- Two of these in each prosthetic hand, 400 a year: each turns one finger about its knuckle.
- Driver: a spur gear segment of module 0.8, pitch radius 9.6 mm, 20° pressure angle and 4 mm face, on a parallel shaft 19.2 mm away. The ratio is one to one.
- Travel: 80°, and 2° more at each end.
- The finger's hub is a 5 mm bronze hexagon. Finger and gear must share it without any play.
- Along the axis, the tighter finger has 8 mm between its posts, shared with a blade 3.42 mm thick.
- A cover surrounds the teeth at a radius of 10.8 mm from the knuckle.
- Load: the whole drive, 2.2 N m, when one finger alone meets an object.
- Greased, but not sealed.

At 2.2 N m the teeth carry 2.2 / 0.0096 = 229 N. With a 4 mm face, module 0.8 and a form factor of 0.34 that bends them to about 210 MPa, easy for 42CrMo4 tempered to 30 HRC. It can be cut as sold, with no heat treatment afterwards.

A full wheel would waste room inside the finger. The travel of 84° takes 5.6 pitches of 15°, and the teeth in contact at each end need a little more, so eight teeth of a 24-tooth gear are left. The rest is cut back to a hub of 4.3 mm radius.

The hexagon is broached to 4.96 mm, 0.04 under the hub, so the press leaves no play. The sector is hobbed on that hexagon, which keeps the teeth true to the bore. A 3.5 mm hole goes through the web, 5.7 mm from the axis.

The model, in CadQuery:

```python
"""Ring sector."""

from math import acos, cos, degrees, pi, radians, sin, sqrt, tan
import cadquery as cq

HEX, HUB_GRIP = 5, 0.04  # drawn h9 bar; what is pressed on a finger's hub is broached so much under it
RIGGING_D, RIGGING_R, RIGGING_ANGLE = 3.5, 5.7, 30  # the web's hole: here it only saves weight
HUB_R = 4.3  # of sectors and levers
FACE, BACKLASH, PRESSURE_ANGLE = 4, 0.04, 20  # of the spur gears
SPUR_MODULE, RING_TEETH = 0.8, 24  # each pair runs one to one
SECTOR_TEETH = 8


def polar(radius, angle):
    return radius * cos(radians(angle)), radius * sin(radians(angle))


def pitch_r(module, teeth):
    return module * teeth / 2


def tip_r(module, teeth):
    return pitch_r(module, teeth) + module


def web_r(teeth):
    """Where a sector's straight flanks end, just under its teeth."""
    return pitch_r(SPUR_MODULE, teeth) - 1.25 * SPUR_MODULE - 0.3


def half_tooth(radius, module, teeth):
    """Half the angle that an involute tooth takes up at a radius."""
    r, pressure = pitch_r(module, teeth), radians(PRESSURE_ANGLE)
    roll = acos(min(r * cos(pressure) / radius, 1))
    return degrees(pi / (2 * teeth) - BACKLASH / 2 / r + tan(pressure) - pressure - tan(roll) + roll)


def sector(teeth, count):
    """As many teeth as a finger's travel needs"""
    pitch, web = 360 / teeth, web_r(teeth)
    tip, root = tip_r(SPUR_MODULE, teeth), pitch_r(SPUR_MODULE, teeth) - 1.25 * SPUR_MODULE
    ends = -pitch / 2, (count - 0.5) * pitch
    flanks = [polar(HUB_R, end + way * degrees(acos(HUB_R / web))) for end, way in zip(ends, (-1, 1))]
    radii = [root + (tip - root) * k / 5 for k in range(6)]

    gear = (
        cq.Workplane("XY", origin=(0, 0, -FACE / 2))
        .moveTo(*flanks[0])
        .lineTo(*polar(web, ends[0]))
        .lineTo(*polar(root, ends[0]))
    )
    for k in range(count):
        at = k * pitch
        rise, fall = (
            [polar(q, at + way * half_tooth(q, SPUR_MODULE, teeth)) for q in radii] for way in (-1, 1)
        )
        gear = (
            gear.threePointArc(polar(root, at - 0.4 * pitch), rise[0])
            .spline(rise[1:], includeCurrent=True)
            .threePointArc(polar(tip, at), fall[-1])
            .spline(fall[-2::-1], includeCurrent=True)
        )
    return (
        gear.threePointArc(polar(root, ends[1] - 0.1 * pitch), polar(root, ends[1]))
        .lineTo(*polar(web, ends[1]))
        .lineTo(*flanks[1])
        .threePointArc(polar(HUB_R, sum(ends) / 2 + 180), flanks[0])
        .close()
        .extrude(FACE)
    )


result = (
    sector(RING_TEETH, SECTOR_TEETH)
    .faces(">Z")
    .workplane(origin=(0, 0, 0))
    .polygon(6, 2 * (HEX - HUB_GRIP) / sqrt(3))
    .cutThruAll()
    .pushPoints([polar(RIGGING_R, RIGGING_ANGLE)])
    .hole(RIGGING_D)
)
```
